For launch, a bolt pulls a folded arm's forearm into a grooved stand. We need the clamp half that meets the stand. The datum is the forearm tube's axis.

- Tube: 30 mm outside.
- Opposite clamp half: 18 mm wide, M3 threads 21.5 mm to either side, its face 0.5 mm beyond the axis. Leave a 1 mm gap.
- Stand: a groove along the forearm, 25 mm long, with 45 degree flanks. It is 13 mm wide at its mouth, 24.75 mm from the axis, and narrows to 7 mm at 27.75 mm.
- Bolt: M4, square to the groove at its middle, with 2.4 kN of tension. It needs 7 mm of thread, and its end stays in this piece for good.
- The groove must hold the arm sideways without play.
- Two a year, for vacuum and launch vibration.

2.4 kN goes straight from bolt to stand if thread and seat are in the same block, so the clamp screws don't carry it. A post 14 mm wide rises from the clamp's half ring to 27 mm from the axis.

Its top is chamfered at 45 degrees to a tip 8.5 mm wide. The tip stays clear of the groove's bottom, so only the flanks touch, and the bolt wedges them without play. Each flank bears over 3.2 x 18 mm with 1.7 kN, which is 30 MPa.

The M4 thread is 8.1 mm deep. Its drill hole ends about 2 mm short of the tube, so the bolt's remnant can't touch it.

Ears 4.5 mm thick take the two M3 screws, and the whole cap is 18 mm wide to match its partner. It is milled from 7075-T6, for the bolt's thread and the pressure on the flanks.

CAD program (OpenSCAD, mm):

```openscad
// Lock cap. The clamp half whose ridge the bolt pulls into the stand's groove. The tube's axis is z, and the ridge points to +y.

$fn = 96;

PITCH = 0.7;      // M4
TAP_DRILL = 3.3;  // M4
CLEAR = 3.4;      // M3
TUBE_D = 30;
CLAMP_D = 34;
CLAMP_GAP = 1;
CLAMP_EAR = 4.5;
CLAMP_SCREW = 21.5;
CLAMP_END = 25.5;
CLAMP_FILLET = 2.6;
SADDLE_WIDTH = 18;
LOCK_BOSS = 14;
LOCK_TIP = 8.5;
LOCK_POST = 27;
LOCK_BOLT = 4;
LOCK_STUB = 7;
LOCK_SLOPE = (LOCK_BOSS - LOCK_TIP) / 2;
LOCK_TAP = LOCK_STUB + 1.1;
eps = 0.01;

function drill_depth(depth) = depth + 2.5 * PITCH;

// The room of a plain hole that goes down from z = 0.
module bored(d, depth) {
    translate([0, 0, -depth])
        cylinder(d = d, h = depth + eps);
}

// The room of a blind tapped hole that goes down from z = 0.
module tapped(d, depth) {
    bored(d, depth);
    bored(TAP_DRILL, drill_depth(depth));
}

// The post that carries the ridge, with its sloped tip.
module lock_post() {
    polygon([
        [-LOCK_BOSS / 2, 0],
        [LOCK_BOSS / 2, 0],
        [LOCK_BOSS / 2, LOCK_POST - LOCK_SLOPE],
        [LOCK_TIP / 2, LOCK_POST],
        [-LOCK_TIP / 2, LOCK_POST],
        [-LOCK_BOSS / 2, LOCK_POST - LOCK_SLOPE]
    ]);
}

// Half a ring with two ears, and the children on it.
module clamp_profile() {
    difference() {
        offset(r = -CLAMP_FILLET) offset(delta = CLAMP_FILLET)
            difference() {
                union() {
                    circle(d = CLAMP_D);
                    translate([-CLAMP_END, 0])
                        square([2 * CLAMP_END, CLAMP_GAP / 2 + CLAMP_EAR]);
                    children();
                }
                translate([-2 * CLAMP_D, CLAMP_GAP / 2 - CLAMP_D])
                    square([4 * CLAMP_D, CLAMP_D]);
            }
        circle(d = TUBE_D);
    }
}

difference() {
    linear_extrude(SADDLE_WIDTH, center = true)
        clamp_profile() lock_post();

    // on the split, facing the other half
    for (side = [1, -1])
        translate([side * CLAMP_SCREW, CLAMP_GAP / 2, 0])
            rotate([90, 0, 0])
                bored(CLEAR, CLAMP_D / 2);

    translate([0, LOCK_POST, 0])
        rotate([-90, 0, 0])
            tapped(LOCK_BOLT, LOCK_TAP);
}
```
